A high-vacuum gate valve has a flat case of 3 mm stainless sheet. This piece connects the case to the pump.

- Connection: CF160 to ISO 3669. Outside 203 mm, 20 M8 threads on 181 mm, recess 171.4 mm, knife tip on 166.1 mm and 0.65 mm below the face, 20° flank, copper gasket 2 mm thick, leak-test access.
- The sealing face lies 19.5 mm outside the wall's outer face.
- The wall has a 170.1 mm hole. The joint must be gas-tight, with no gap trapped on the vacuum side.
- Wheels roll over the wall's inner face, so nothing may stand proud of it.
- Four wheels press outward on the wall with up to 1 kN each, 94 to 100 mm from the port's axis. The wall needs backing there.
- Clear bore at least 152 mm; 1e-9 mbar; baked at 150 °C.
- 400 a year.

The standard fixes the outer face; my choices are how the flange meets the wall and what backs it. I turn it from a 304 ring, which welds well to the case, with recess and knife edge cut in one chucking so that they run true to each other.

A 170 mm spigot, 3 mm long, fills the hole in the wall and ends flush with its inside. The weld goes on the vacuum side, where it leaves no crevice, and is dressed flush for the wheels. The 203 mm disc behind it lies against the sheet out to 100.7 mm radius, inside its 0.8 mm chamfer, so it backs the wall under each loaded wheel.

The bore is 152.4 mm. The M8 holes are drilled 16 mm into the 19.5 mm disc, which leaves 3.5 mm under them. Two grooves, 1.5 mm wide and 1 mm deep, lead from the recess to the rim, so that helium can reach the gasket in a leak test.

The part in OpenSCAD (millimetres):

```openscad
// Port flange. The sealing face lies on z = 0.

$fn = 96;
FN_LARGE = 240;  // for the turned body
eps = 0.01;

BORE = 152.4;
CF_D = 203;
CF_EDGE = 0.8;
FACE_TO_FACE = 76;
CF_RECESS = 171.4;
CF_KNIFE = 166.1;
CF_FOOT = 165.7;
CF_TIP = 0.65;
CF_FLOOR = 1.2;
CF_FLANK = 20;
CF_ROOT = CF_TIP + (CF_RECESS - CF_KNIFE) / 2 * tan(CF_FLANK);
CF_ROOT_R = 0.5;  // left by the turning tool's nose
CF_CIRCLE = 181;
CF_HOLES = 20;
CF_TAP = 8;
CF_SINK = 8.6;
CF_DRILLED = 16;
LEAK_W = 1.5;
LEAK_DEEP = 1;
SPIGOT_D = 170;
CASE_T = 37;
WALL = 3;
CF_T = (FACE_TO_FACE - CASE_T) / 2;

// flange and spigot, as a half section
module blank() {
    polygon([
        [0, -CF_T - WALL],
        [SPIGOT_D / 2, -CF_T - WALL],
        [SPIGOT_D / 2, -CF_T],
        [CF_D / 2 - CF_EDGE, -CF_T],
        [CF_D / 2, -CF_T + CF_EDGE],
        [CF_D / 2, -CF_EDGE],
        [CF_D / 2 - CF_EDGE, 0],
        [0, 0]
    ]);
}

// gasket recess and knife edge
module recess() {
    root_x = CF_RECESS / 2 - CF_ROOT_R;
    root_y = -CF_ROOT + CF_ROOT_R * tan(CF_FLANK) + CF_ROOT_R / cos(CF_FLANK);
    sweep = 90 + CF_FLANK;
    steps = 8;
    polygon(concat(
        [
            [0, eps],
            [0, -CF_FLOOR],
            [CF_FOOT / 2, -CF_FLOOR],
            [CF_KNIFE / 2, -CF_TIP]
        ],
        [for (i = [0 : steps])
            let (a = -sweep + sweep * i / steps)
            [root_x + CF_ROOT_R * cos(a), root_y + CF_ROOT_R * sin(a)]],
        [[CF_RECESS / 2, eps]]
    ));
}

module leak_groove() {
    translate([0, 0, -LEAK_DEEP])
        linear_extrude(LEAK_DEEP + eps)
            hull()
                for (x = [CF_RECESS / 2, CF_D - CF_RECESS / 2])
                    translate([x, 0])
                        circle(d = LEAK_W);
}

// M8 thread, drawn plain at 8 mm (drill 6.8 mm to tap it), with a 90 degree countersink
module port_hole() {
    rotate_extrude()
        polygon([
            [0, -CF_DRILLED],
            [CF_TAP / 2, -CF_DRILLED],
            [CF_TAP / 2, -(CF_SINK - CF_TAP) / 2],
            [CF_SINK / 2 + eps, eps],
            [0, eps]
        ]);
}

difference() {
    rotate_extrude($fn = FN_LARGE)
        difference() {
            blank();
            translate([-eps, -CF_T - WALL - eps])
                square([BORE / 2 + eps, CF_T + WALL + 2 * eps]);
            recess();
        }

    // leak-test grooves
    for (a = [0, 180])
        rotate([0, 0, a])
            leak_groove();

    for (i = [0 : CF_HOLES - 1])
        rotate([0, 0, 360 * (i + 0.5) / CF_HOLES])
            translate([CF_CIRCLE / 2, 0, 0])
                port_hole();
}
```
